All services enter a robot's equipment box through its rear panel. The box measures 198 by 105 mm outside and 162 by 69 mm inside, and its side walls take 4 mm wood screws at ±90 across, ±24 up from the middle.

- Power socket: in the middle, 25.5 mm body, with 2.9 mm tapping screws at ±22 up, from outside.
- Two water couplings: M12, at ±68 across, on the middle line. Their thread clamps at most 23 mm with the nut on.
- Earth plate: 2 mm thick, flat on the inner face. Two M4 studs stick out about 5 mm behind it, at ±38 across.

Hoses and cable hang in slack loops, so they pull little. Leaked water must drain in any attitude. It works in rain and salt. 6 a year.

With little pull from the hoses, the panel mainly has to hold fittings and take glue and paint. Birch plywood of 18 mm does it, and with the 2 mm earth plate stays within the couplings' 23 mm.

It covers the whole end, 198 by 105 mm, and countersunk wood screws hold it to the side walls. The socket's hole is 26 mm and the couplings' are 12.5 mm, each with a little play. The socket's screws have 2 mm pilot holes, 14 mm deep, which end inside the wood.

The stud ends would hold the earth plate off the panel. So two blind holes, 5 mm wide and 7 mm deep, make room for them on the inner face.

Drains of 6 mm sit in all four corners, 0.5 mm from the walls, so that the lowest corner of this end always has one.

The part in CadQuery (millimetres):

```python
"""Box rear."""

import cadquery as cq

CLEAR = {3: 3.4, 4: 4.5, 5: 5.5, 6: 6.6, 10: 10.5, 12: 13}
SUNK = 0.1  # countersunk heads lie this far under the face
BOX_W = 198
BOX_TOP = 71
BOX_BOTTOM = -34
PANEL_T = 18
SEAM_BREAK = 1
BOX_H = BOX_TOP - BOX_BOTTOM
PANEL_W = BOX_W - 2 * PANEL_T
END_SCREWS = [(s * (BOX_W - PANEL_T) / 2, t * 24) for s in (-1, 1) for t in (-1, 1)]
DRAIN_D, DRAIN_EDGE = 6, 3.5  # in all eight corners of the box, so that one is lowest on a floor, on a wall and overhead
DRAINS = [(s * (PANEL_W / 2 - DRAIN_EDGE), t * (BOX_H / 2 - PANEL_T - DRAIN_EDGE)) for s in (-1, 1) for t in (-1, 1)]
SOCKET_D = 26
SOCKET_PITCH = 44
WATER_X = 68
WATER_D = 12
EARTH_PLATE_STUDS = (-38, 38)
STUD_ROOM = (5, 7)


def countersink(points, d, head=None):
    """A clearance hole with the 90 degree seat of an ISO 10642 or wood screw."""
    return points.cskHole(CLEAR[d], (head or 2.24 * d) + 2 * SUNK, 90)


def box_end():
    """y counts from the box's middle, z outward."""
    end = (
        cq.Workplane("XY")
        .box(BOX_W, BOX_H, PANEL_T, centered=(True, True, False))
        .faces("|Z")
        .edges()
        .chamfer(SEAM_BREAK)
        .faces(">Z")
        .workplane(origin=(0, 0, PANEL_T))
    )
    return countersink(end.pushPoints(END_SCREWS), 4, 8).pushPoints(DRAINS).hole(DRAIN_D)


result = (
    box_end()
    .pushPoints([(0, 0)])
    .hole(SOCKET_D)
    .pushPoints([(-WATER_X, 0), (WATER_X, 0)])
    .hole(WATER_D + 0.5)
    .pushPoints([(0, -SOCKET_PITCH / 2), (0, SOCKET_PITCH / 2)])
    .hole(2, 14)
    .faces("<Z")
    .workplane(origin=(0, 0, 0))
    .pushPoints([(x, 0) for x in EARTH_PLATE_STUDS])
    .hole(*STUD_ROOM)
)
```
